At heel strike a prosthetic foot lands on this leaf. The load is 1,766 N, centred 22 mm from the back of the heel; a rubber block above the leaf's rear, 19 to 37 mm from the back of the heel, takes half of it. It repeats for 3 million cycles.

The leaf hangs under a larger spring whose flat underside slopes 15° down toward the toes. Two M6 bolts go through both, 15 mm either side of the middle; their line meets that underside at x 62, z 25 (x from the heel's back, z from the sole). From there yours must reach back and down to x 9, where a rubber lip with its underside at z 13 holds its end. A rubber bed lies below. The heel should give a little on a stone under one side. Quantity: 1,000 a year, at low cost.

The heel load bends the leaf at its bolts, and the block, whose middle is at x 28, eases it: 1,766 N × 40 mm − 883 N × 34 mm = 40.6 N m. It is 42 mm wide, less two 6.6 mm holes, and 5.7 mm thick, so it sees 40,600 / (28.8 × 5.7² / 6) = 260 MPa. Aluminium 7075-T6 bears about 250 MPa from zero to peak for the life asked. The leaf as drawn is 4% over that, and the edges of the holes raise the stress further. Before it is made, its clamped part and the bend behind it must grow to 7 mm thick. There it is then (7 / 5.7)³ = 1.85 times as stiff, so the block takes less of the load, about a third at worst: 1,766 N × 40 mm − 589 N × 34 mm = 50.6 N m, and 50,600 / (28.8 × 7² / 6) = 215 MPa. The margin is still small and needs a test.

It is milled from plate, with both faces cut from the flanks, then anodised. The clamped part runs parallel to the spring above. Behind it the leaf turns down over a 16 mm radius and flattens toward the heel. There it tapers to about 2.4 mm, because the moment falls toward the tip and a thin end slips under the lip. The rear corners have 18 mm radii.

A 3 mm split from the rear end lets one half bend further than the other.

The model, in build123d:

```python
"""Heel spring."""

from build123d import *

FOOT_L = 250
SEAT_X, SEAT_Z, SLOPE = 64, 31, 15  # top face of the larger spring (the toe spring) at the bolts, and its fall toward the toes
SEAT = Pos(SEAT_X, 0, SEAT_Z) * Rot(0, SLOPE, 0)
TOE_SPRING_T = 6.3
SPLIT_W = 3
HEEL_SPLIT = [(-28, 0), (-55, 0)]
HEEL_SPRING_T, HEEL_SIDES = 5.7, (-21, 21)
HEEL_CREST_AT, HEEL_CREST_R, HEEL_END_AT = -15, 16, 8  # along the slope
HEEL_TOP = [(7, 13.1, 0), (22, 12, 22)]
HEEL_UNDER = [(7, 10.8, 0), (24, 9, 25)]
HEEL_TIP_PLAN = [(-48, side, 18) for side in HEEL_SIDES]
KEEL_BOLT_Y = 15
KEEL_HOLE_D = 6.6
KEEL_BOLTS = [(0, side * KEEL_BOLT_Y) for side in (-1, 1)]
KEEL_HOLES = [SEAT * Pos(x, y) for x, y in KEEL_BOLTS]
LEAVES_T = TOE_SPRING_T + HEEL_SPRING_T


def in_side_view(frame, x, z):
    """x, z of a place that is given in a tilted frame."""
    place = (frame * Pos(x, 0, z)).position
    return place.X, place.Z


def on_slope(along, under=0):
    """x, z of a place along the toe spring's slope, so far under its top face."""
    return in_side_view(SEAT, along, -under)


def outline(corners):
    """A face through corners (u, v, radius)."""
    face = Face(Wire.make_polygon([c[:2] for c in corners]))
    face = face if face.normal_at().Z > 0 else -face
    for u, v, radius in corners:
        if radius:
            face = face.fillet_2d(radius, [face.vertices().sort_by_distance((u, v, 0))[0]])
    return face


def heel_profile():
    return outline([*HEEL_TOP, (*on_slope(HEEL_CREST_AT, TOE_SPRING_T), HEEL_CREST_R), (*on_slope(HEEL_END_AT, TOE_SPRING_T), 1), (*on_slope(HEEL_END_AT, LEAVES_T), 1),
                    (*on_slope(HEEL_CREST_AT + 1, LEAVES_T), HEEL_CREST_R - HEEL_SPRING_T), *HEEL_UNDER[::-1]])


def heel_plan():
    return outline([*HEEL_TIP_PLAN, *((2 * HEEL_END_AT, side, 0) for side in HEEL_SIDES[::-1])])


def split_leaf(profile, plan, split_ends):
    """A leaf from its side profile and its plan, with the split between its halves."""
    a, b = (Vector(*end) for end in split_ends)
    with BuildPart() as leaf:
        with BuildSketch(Plane.XZ):
            add(profile)
        extrude(amount=FOOT_L / 4, both=True)
        with BuildSketch(Plane(SEAT)):
            add(plan)
            SlotCenterPoint((a + b) / 2, b, SPLIT_W, mode=Mode.SUBTRACT)
        extrude(amount=2 * SEAT_Z, both=True, mode=Mode.INTERSECT)
    return leaf.part


leaf = split_leaf(heel_profile(), heel_plan(), HEEL_SPLIT)
with BuildPart() as spring:
    add(leaf)
    with Locations(KEEL_HOLES):
        Hole(KEEL_HOLE_D / 2)

result = spring.part
```
